We need an adjustable throttle screw for the end cushion of an air cylinder. It sits upright in the head cover, and the user turns it from above with a 2.5 mm hexagon key. Depths count from the cover's top face:

- bore 7 mm in diameter, down to 6.0
- M4 x 0.5 thread from 7.4 to 15.0
- below it a 3.5 mm hole, down to a sharp-edged seat, 2.2 mm in diameter, at 20.0
- a snap ring of 5.6 mm inner diameter, with its underside at 1.5, which must catch the screw when it is opened too far

Air enters just above the seat and leaves through it, at peaks of 1.45 MPa. An O-ring, 5.3 x 1, must seal the screw in the 7 mm bore and keep it from turning by itself. The screw has to shut fully and open by at least 1 mm. Volume is 40,000 a year, two per cylinder.

At 40,000 a year a headed blank saves most of the turning. The head and its 1.8 mm deep socket are cold formed in C10C and the thread is rolled. Only the point and the O-ring groove are cut on the lathe, and the needle is then blackened.

The head is 6.8 mm in diameter. Its groove has a root of 5.4 mm, which leaves 0.8 mm for the 1 mm cord: a 20% squeeze that seals and adds friction.

The needle is 19.2 mm long. Its point tapers from 2.8 to 1.2 mm over 3.2 mm, so it shuts on the 2.2 mm seat 2 mm up the cone, with 0.7 mm still free under the head. From there it opens 1.3 mm, or 2.6 turns, before the head meets the snap ring. The open area is then π/4 x (2.2² - 1.55²) = 1.9 mm².

CAD program (OpenSCAD, mm):

```openscad
// Cushion needle, point down. Z = 0 is the top of its head, which lies 2.8 below the cover's top face when shut.

$fn = 96;

needle_bore = 7;
needle_head_d = needle_bore - 0.2;
needle_head_l = 2.5;
needle_key = 2.5;
needle_socket = 1.8;
needle_root = needle_bore - 1.6;
needle_groove = 1.3;
needle_ring = needle_head_l / 2;
needle_thread_l = 8;
needle_stem_d = 2.8;
needle_l = 19.2;
needle_tip_d = 1.2;
needle_point = 3.2;
eps = 0.01;

neck = -needle_head_l - needle_thread_l;

module profile() {
    difference() {
        polygon([
            [0, 0],
            [0, -needle_l],
            [needle_tip_d / 2, -needle_l],
            [needle_stem_d / 2, needle_point - needle_l],
            [needle_stem_d / 2, neck - 2 + needle_stem_d / 2],
            [2, neck],
            [2, -needle_head_l],
            [needle_head_d / 2, -needle_head_l],
            [needle_head_d / 2, 0]
        ]);
        translate([needle_head_d / 2, -needle_ring])
            square([needle_head_d - needle_root, needle_groove], center = true);
    }
}

module needle() {
    difference() {
        rotate_extrude() profile();
        translate([0, 0, -needle_socket])
            cylinder(h = needle_socket + eps, r = needle_key / 2 / cos(30), $fn = 6);
    }
}

needle();
```
